Please design the lowest shell of an indoor delivery robot: it hides the chassis edge and carries the bumper switch. Luggage and shoes will knock it. Volume is 3,000 a year.

Datum: floor, centre between the drive wheels, y forward. It screws up against a chassis plate whose underside is at z = 36, into M4 threads at (±202, 104), (±202, -104), (±35, 254) and (0, -254). Keep at least 25 mm off the floor, screw heads included.

White shells lie above. Their lower edge is at z = 94 at nose and tail, and drops to z = 62 between y = 140 and y = -160. At z = 100 their line is 225 mm to each side, 269 ahead and 270 behind; stand 3 to 4 mm proud of it.

The wheels reach x = ±201 and y = ±83 and must drop out downward; castors and battery also need the floor open. The castors swing through 72 mm round (±120, ±174). A glued bumper strip, 19 × 6 mm, runs round the nose back to y = 165, centred at z = 47.5; its lead enters at x = 0.

A closed ring over half a metre long, seen from all sides and knocked daily, suits one injection moulding in ABS with 3 mm walls.

It starts at z = 33, which leaves room below for low screw heads. The walls lean outward toward the top, by 2.6 to 4.3 degrees, so the ring leaves its mould vertically with ample draft.

The floor is only a 3 mm thick rim, 5 mm wide, with seven lugs 18 mm wide at the screws. Wheels, castors and battery keep their way out. At the two front corners the full rim would pass the swinging castors by only 1 mm. The ring can sit 0.65 mm off, and a knock would close the rest. The rim is therefore cut back there by about 2 mm, to 75 mm from the castor's pivot and nearly flush with the wall, which leaves 3 mm.

Shrinkage over 500 mm can shift the screw distances by about a millimetre. The holes are therefore 5.3 mm for M4 screws, which gives 0.65 mm each way, and a button head still covers them.

The 8 mm hole for the bumper's lead lies across the pull. It is drilled afterwards in a jig, which saves a slide. Bevels at the corners and shallow grooves at y = 159 and -210 are styling.

The model, in FreeCAD:

```python
"""Skirt."""

import math
import FreeCAD as App
import Part
from FreeCAD import Vector

WALL = 3  # all outer shells
SEAM = 0.6  # between fixed shells
FLUTE = 0.6  # depth of the styling flutes
FULL_FRONT, FULL_REAR = 3.5, 3.7  # powers of the superellipse that the plan follows
REAR_SEAM = -210
HEM = [(300, 94), (190, 94, 60), (140, 62, 30), (-160, 62, 30), (-222, 94, 40), (-300, 94)]  # between the white shells and the skirt
SKIRT = [(270, 33, -271, 33, 223, 0), (273, 100, -274, 100, 228, 0)]
SCALLOP, SCALLOP_Z = [(262, 100), (242, 78, 20), (150, 78), (150, 100)], (77, 95)  # bevel at each corner of the skirt
STRIP_Z = (38, 57)
STRIP_END = 165
STRIP_HOLE = 8  # in the skirt, for the strip's lead
SKIRT_GROOVES, GROOVE_W = (STRIP_END - 6, REAR_SEAM), 1.5  # they set off the skirt's nose and tail
BOTTOM_Z = 36
SKIRT_SCREWS = [(202, 104), (202, -104), (35, 254), (0, -254)]  # those off the centre line are mirrored
SKIRT_HOLE = 5.3
CASTER_X, CASTER_Y, CASTER_WAY = 120, 174, 150  # pivot of a front castor, and the diameter that the rim leaves free round it
X, Y, Z = Vector(1, 0, 0), Vector(0, 1, 0), Vector(0, 0, 1)
SIDES = (1, -1)


def pairs(points):
    """The points and their mirror images across x = 0."""
    return [(s * p[0], *p[1:]) for p in points for s in SIDES if s > 0 or p[0]]


def outline(corners, grow=0.0):
    """A face through corners (u, v) or (u, v, radius), with all sides moved out by grow."""
    spots = [Vector(*c[:2]) for c in corners]
    sense = math.copysign(1, sum(a.cross(b).z for a, b in zip(spots, spots[1:] + spots[:1])))
    bends = []
    for k, corner in enumerate(corners):
        a = (spots[k] - spots[k - 1]).normalize()
        b = (spots[(k + 1) % len(spots)] - spots[k]).normalize()
        turn = math.atan2(a.cross(b).z, a.dot(b))
        tip = spots[k] + (a + b).normalize().cross(Z) * (sense * grow / math.cos(turn / 2))
        radius = max(corner[2] + grow * sense * math.copysign(1, turn), 0) if len(corner) > 2 else 0
        leg = radius * abs(math.tan(turn / 2))
        if leg:
            middle = tip + (b - a).normalize() * (radius / math.cos(turn / 2) - radius)
            bends.append([tip - a * leg, middle, tip + b * leg])
        else:
            bends.append([tip])
    edges = []
    for before, bend in zip(bends[-1:] + bends, bends):
        if (before[-1] - bend[0]).Length > 1e-5:
            edges.append(Part.LineSegment(before[-1], bend[0]).toShape())
        if len(bend) > 1:
            edges.append(Part.Arc(*bend).toShape())
    return Part.Face(Part.Wire(edges))


def across(corners, x0=-300, x1=300, grow=0.0):
    """The prism along x of an outline in y and z."""
    face = outline(corners, grow)
    face.Placement = App.Placement(Vector(x0, 0, 0), App.Rotation(Vector(1, 1, 1), 120))
    return face.extrude(X * (x1 - x0))


def on_section(row, bearing):
    """The point of a section at a bearing, in degrees from the nose toward +x."""
    nose, nose_z, tail, tail_z, half, widest = row
    s, c = math.sin(math.radians(bearing)), math.cos(math.radians(bearing))
    power, depth = (FULL_FRONT, nose - widest) if c > 0 else (FULL_REAR, widest - tail)
    r = (abs(s) ** power + abs(c) ** power) ** (-1 / power)
    y = widest + depth * r * c
    return Vector(half * r * s, y, tail_z + (nose_z - tail_z) * (y - tail) / (nose - tail))


def ring(points):
    """A smooth closed wire through the points."""
    curve = Part.BSplineCurve()
    curve.interpolate(Points=points, PeriodicFlag=True, Parameters=[float(k) for k in range(len(points) + 1)])
    return Part.Wire([curve.toShape()])


def section(row, inset=0.0):
    """A level section as a wire, with its outline moved in."""
    nose, nose_z, tail, tail_z, half, widest = row
    moved = (nose - inset, nose_z, tail + inset, tail_z, half - inset, widest)
    return ring([on_section(moved, 180 + 360 * k / 32) for k in range(32)])


def bores(points, way, d, depth):
    """Round holes from the points, that way."""
    return [Part.makeCylinder(d / 2, depth, Vector(*at), way) for at in points]


def skirt_row(z):
    return [a + (b - a) * (z - SKIRT[0][1]) / (SKIRT[1][1] - SKIRT[0][1]) for a, b in zip(*SKIRT)]


def skirt_body(inset, low=SKIRT[0][1], high=SKIRT[1][1]):
    return Part.makeLoft([section(skirt_row(z), inset) for z in (low, high)], True, True)


def skirt_lug(x, y, z, height):
    """A lug round a screw, that runs outward into the rim."""
    at = Vector(x, y, z)
    outward = X * math.copysign(1, x) if abs(x) > abs(y) else Y * math.copysign(1, y)
    side = Z.cross(outward) * 9
    a, b = at + side, at - side
    arc = Part.Arc(a, at - outward * 9, b).toShape()
    sides = Part.makePolygon([b, b + outward * 30, a + outward * 30, a])
    return Part.Face(Part.Wire([arc] + sides.Edges)).extrude(Z * height)


def skirt_moulding():
    low = SKIRT[0][1]
    floor = BOTTOM_Z - low
    below_hem = [*HEM, (-300, 0), (300, 0)]
    skirt = skirt_body(0).common(across(below_hem, grow=-SEAM / 2))
    skirt = skirt.cut(skirt_body(WALL, BOTTOM_Z))

    bevel = Part.makeLoft([section(skirt_row(z), inset) for z, inset in zip(SCALLOP_Z, (0.2, 1.8))], True, True)
    scallops = [across([(s * y, *rest) for y, *rest in SCALLOP]).cut(bevel) for s in SIDES]
    grooves = []
    for y in SKIRT_GROOVES:
        slab = Part.makeBox(600, GROOVE_W, SCALLOP_Z[0], Vector(-300, y - GROOVE_W / 2, 0))
        grooves.append(slab.common(across(below_hem, grow=-1)).cut(skirt_body(FLUTE)))
    skirt = skirt.cut(scallops + grooves)

    # the floor is open but for a rim and seven lugs
    opening = Part.Face(section(SKIRT[0], WALL + 2)).extrude(Z * floor)
    opening = opening.cut([skirt_lug(x, y, low, floor) for x, y in pairs(SKIRT_SCREWS)])
    skirt = skirt.cut(opening)
    skirt = skirt.cut(bores([(x, y, low) for x, y in pairs(SKIRT_SCREWS)], Z, SKIRT_HOLE, floor))
    return skirt.cut(bores(pairs([(CASTER_X, CASTER_Y, low)]), Z, CASTER_WAY, floor))  # cuts the rim back at the front corners


def strip_port():
    z = sum(STRIP_Z) / 2
    return Vector(0, skirt_row(z)[0], z)


skirt = skirt_moulding().cut(bores([strip_port() + Y], -Y, STRIP_HOLE, 2 * WALL))

result = skirt
Part.show(result)
```
